- Turns the water from a hose into the pipe inside a drone's spray lance.
- Datum: where the pipe's axis meets the hose's axis, at 90°.
- Pipe: stainless, 10 mm outside and 8 inside, starting 10 mm ahead of the datum.
- Hose end: male G1/8, 8 mm long, with a bonded seal 15.9 mm across and 2 thick. Its 14 mm hexagon comes in through a 17 mm wide slot.
- The fitting lies in a 22.75 mm bore in an aluminium holder, whose floor is 13 mm behind the datum. It must be free to move 2 mm each way as the pipe warms.
- It is fitted from the lance's far end, down a tube of 23 mm bore.
- Pressure 200 bar, 21 L/min. No water may touch the aluminium.
- 150 a year.

It must slide down a 23 mm tube and still give a flat seat for the seal, so it is a plain cylinder 22.5 mm in diameter and 31 long. It is turned from 316, which suits the wet and joins well to a stainless pipe.

The back ends 11 mm behind the datum, which leaves the 2 mm of float. In front, a 10.1 mm seat takes 10 mm of pipe for silver soldering. At 200 bar the pipe is pushed out with 1.57 kN, or 5 MPa over the joint.

In the side, a spot face 17 mm wide and 3.5 deep seats the bonded seal, with the G1/8 thread in its middle. The hose's stud then stops 1.75 mm short of the pipe's axis, so it does not close the 6 mm outlet.

The part in OpenSCAD (millimetres):

```openscad
// Pipe nipple. An elbow: the pipe's seat lies on its axis, the hose's thread in a spot face in its side. The hose end's short stud stops before the axis.

$fn = 96;

G18 = 9.73;
G18_L = 8;
G18_PITCH = 0.907;
WATER_BORE = 6;
SEAT_PLAY = 0.1;  // of a tube, drawn to 0.05 either way, in its socket
PIPE_D = 10;
PIPE_SEAT = 10;
NIPPLE_D = 22.5;
NIPPLE_X = [-11, 20];
NIPPLE_CHAMFER = 1;
SEAT_CHAMFER = 0.4;
PORT_SLOT = 17;
NIPPLE_SPOT = 3.5;
eps = 0.01;

back = NIPPLE_X[0];
mouth = NIPPLE_X[1];
seat = PIPE_D + SEAT_PLAY;

module hole(d, depth) {
    translate([0, 0, -eps])
        cylinder(d = d, h = depth + eps);
}

// A blind hole that ends in the point of a 140 degree drill.
module drilled(d, depth) {
    rotate_extrude()
        polygon([
            [0, -eps],
            [d / 2, -eps],
            [d / 2, depth],
            [0, depth + d / 2 * tan(20)]
        ]);
}

// A blind thread, drilled two pitches deeper.
module tapped(d, pitch, depth) {
    drilled(round((d - pitch) * 10) / 10, depth + 2 * pitch);
    hole(d, depth);
}

module body() {
    r = NIPPLE_D / 2;
    c = NIPPLE_CHAMFER;
    rotate_extrude()
        polygon([
            [0, back],
            [r - c, back],
            [r, back + c],
            [r, mouth - c],
            [r - c, mouth],
            [seat / 2 + SEAT_CHAMFER, mouth],
            [seat / 2, mouth - SEAT_CHAMFER],
            [seat / 2, mouth - PIPE_SEAT],
            [0, mouth - PIPE_SEAT]
        ]);
}

difference() {
    body();
    translate([0, 0, mouth])
        rotate([180, 0, 0])
            drilled(WATER_BORE, mouth);
    translate([0, -NIPPLE_D / 2, 0])
        rotate([-90, 0, 0]) {
            hole(PORT_SLOT, NIPPLE_SPOT);
            translate([0, 0, NIPPLE_SPOT])
                tapped(G18, G18_PITCH, G18_L + 1);
        }
}
```
